We need 300 turning platforms a year for a desktop robot arm: the hip servo turns the platform from below, and the arm stands on top. All positions are from the hip axis. A double servo horn lies on the top face, with a 7 mm hub passing down and a 2.2 mm tapping screw at (±13.5, 0), and brings up to 0.18 N m. The platform rests on a ring 73 mm across and is held to it by four M3 screws on a 64 mm circle, at 0, 90, 180 and 270°. Two uprights, 3 mm thick, stand with their mid-planes at y = ±17.5, each on two tabs 11 mm long and 2.7 mm deep at x = ±19, and are drawn down by M3 screws at x = ±9.5. Fixed screw heads pass 0.35 mm below the platform.

The platform ties horn, ring and uprights together, so it is one 73 mm disc, laser-cut from 3 mm acrylic with every hole in the same set-up.

The hub hole is 7.1 mm and the two horn-screw holes are 2.3 mm. These close fits key the disc to the horn. At stall each horn screw takes 0.18 N m / 27 mm = 6.7 N.

The uprights' slots are 11.2 × 3.2 mm, which gives the tabs 0.2 mm of play. At 3 mm the plate is thicker than the tabs are deep, so they end 0.3 mm inside it and can't touch the fixed heads below. Screw holes of 3.2 mm lie between the slots, with 2.3 mm of acrylic left to each slot.

The part in FreeCAD (millimetres):

```python
"""Platform."""

import FreeCAD as App
import Part
from FreeCAD import Vector
from math import cos, radians, sin

T = 3  # cast acrylic sheet, picked to measure 2.9 to 3.05
CLEAR_D = 3.2  # M3 passes
HORN_SCREW_HOLE_D = 2.3  # close on the screw: with the hub it keys the plate to its horn
HUB_HOLE_D = 7.1  # takes the hub of a servo horn
SLOT_PLAY = 0.2  # tab in its slot
SPLINE_TOP = 12
HORN_SCREW_R = 13.5
DISC_D = 73
RING_SCREWS = 4
RING_SCREW_PCD = 64
UPRIGHT_L = 49
TAB_L = 11
T_SLOT_X = 9.5
ARM_GAP = 14  # between the upper-arm plates
SERVO_Y = ARM_GAP / 2 + SPLINE_TOP  # outer face of the uprights


def polar(r, angle):
    return Vector(r * cos(radians(angle)), r * sin(radians(angle)), 0)


def holes(d, *places):
    """Round holes through the plate, as a list of cylinders to cut."""
    return [Part.makeCylinder(d / 2, T, place) for place in places]


def circle_of(count, pcd, first=0):
    return [polar(pcd / 2, first + 360 / count * k) for k in range(count)]


def horn_seat(x, *ways):
    """Holes for a horn's hub at x, and for a screw in each of its arms."""
    return holes(HUB_HOLE_D, Vector(x, 0, 0)) + holes(
        HORN_SCREW_HOLE_D, *[Vector(x + way * HORN_SCREW_R, 0, 0) for way in ways]
    )


T_SCREW_PLACES = [Vector(i * T_SLOT_X, j * (SERVO_Y - T / 2), 0) for j in (-1, 1) for i in (-1, 1)]
RING_SCREW_PLACES = circle_of(RING_SCREWS, RING_SCREW_PCD)

cuts = horn_seat(0, 1, -1)
cuts += holes(CLEAR_D, *RING_SCREW_PLACES, *T_SCREW_PLACES)

slot_l = TAB_L + SLOT_PLAY
slot_w = T + SLOT_PLAY
for i in (-1, 1):
    for j in (-1, 1):
        x = i * (UPRIGHT_L - TAB_L) / 2
        y = j * (SERVO_Y - T / 2)
        cuts.append(Part.makeBox(slot_l, slot_w, T, Vector(x - slot_l / 2, y - slot_w / 2, 0)))

platform = Part.makeCylinder(DISC_D / 2, T).cut(cuts)

result = platform
Part.show(result)
```
